An oven's thermostat senses through a liquid-filled bulb lying on a hot aluminium sheet. The reading is only as good as the contact, so the bulb must be pressed down along its length and stay put. We make 500 ovens a year.

Datum: the line through two M4 studs, 70 mm apart, that rise 7 mm from the sheet.

- The bulb is 4 mm in diameter and 125 mm long. It lies parallel to the stud line, 25 mm to one side, centred between the studs.
- On that side a heater's edge is 35 mm from the stud line and must not be touched.
- On the other side the sheet is flat for 16.5 mm.
- Insulation board starts 12 mm above the sheet.
- The sheet may reach 180 °C.
- The bulb is thin copper: do not dent it. A technician must be able to release it with a spanner.

A rigid clamp would either dent the copper or leave it loose once parts had warmed and settled. A spring strip keeps pressing, so I use 0.5 mm stainless 301, which stays springy at 180 °C.

The strip is 120 mm long and so bears on nearly the whole 125 mm bulb, with no hard point. A flat foot 14 mm wide sits under the two nuts, on 5 mm holes. From there the strip climbs 4 mm at 45° and runs level over the bulb as a wing. It is formed with the wing 4° lower than it finally sits, and tightening the nuts turns that into pressure.

Beyond the bulb, a short toe turns down at 45° and touches its far side, so the bulb cannot slip out towards the heater. The toe ends about 6 mm before the heater's edge.

The outline is laser cut from strip and the bends are formed over a mandrel with a 2 mm inside radius, four thicknesses, as hard spring strip cracks in tight bends.

The model, in FreeCAD:

```python
"""Bulb clamp."""

import FreeCAD as App
import Part
from FreeCAD import Vector
from math import cos, radians, tan

T = 1.5
STUD_HOLE = 5
BULB_D = 4
BULB_STUD = 25
CLAMP_T, CLAMP_L, CLAMP_FOOT, CLAMP_TOE, CLAMP_STUDS = 0.5, 120, 7.5, 3, (-35, 35)


def folded(points, t, r, start, end):
    """Sheet t thick along a centre line in XZ, with bends of inside radius r, from start to end along y."""
    here, *corners = [Vector(x, start, z) for x, z in points]
    radius = r + t / 2
    middle = [(here, corners[0] - here)]  # points and directions along the centre line
    for corner, after in zip(corners, corners[1:]):
        a, b = (corner - here).normalize(), (after - corner).normalize()
        half = a.getAngle(b) / 2
        setback = radius * tan(half)
        inward = (b - a).normalize()
        here = corner + b * setback
        middle += [
            (corner - a * setback, a),
            (corner + inward * (radius / cos(half) - radius), a + b),
            (here, b),
        ]
    middle.append((corners[-1], corners[-1] - here))

    left, right = [
        [point + Vector(-d.z, 0, d.x).normalize() * side for point, d in middle]
        for side in (t / 2, -t / 2)
    ]
    right.reverse()
    edges = []
    for p, following in ((left, right), (right, left)):
        for i in range(0, len(p) - 2, 3):
            edges.append(Part.LineSegment(p[i], p[i + 1]).toShape())
            edges.append(Part.Arc(p[i + 1], p[i + 2], p[i + 3]).toShape())
        edges.append(Part.LineSegment(p[-2], p[-1]).toShape())
        edges.append(Part.LineSegment(p[-1], following[0]).toShape())
    section = Part.Face(Part.Wire(edges))
    return section.extrude(Vector(0, end - start, 0))


def pierce(shape, d, places, depth=T):
    return shape.cut([Part.makeCylinder(d / 2, 2 * depth, Vector(x, y, -depth)) for x, y in places])


low, high = CLAMP_T / 2, BULB_D + CLAMP_T / 2
corner = BULB_STUD + (BULB_D + CLAMP_T) / 2 * tan(radians(45 / 2))
wing = [(-CLAMP_FOOT, low), (CLAMP_FOOT, low), (CLAMP_FOOT + BULB_D, high), (corner, high), (corner + CLAMP_TOE, high - CLAMP_TOE)]
clamp = folded(wing, CLAMP_T, 4 * CLAMP_T, -CLAMP_L / 2, CLAMP_L / 2)
clamp = pierce(clamp, STUD_HOLE, [(0, y) for y in CLAMP_STUDS])

result = clamp
Part.show(result)
```
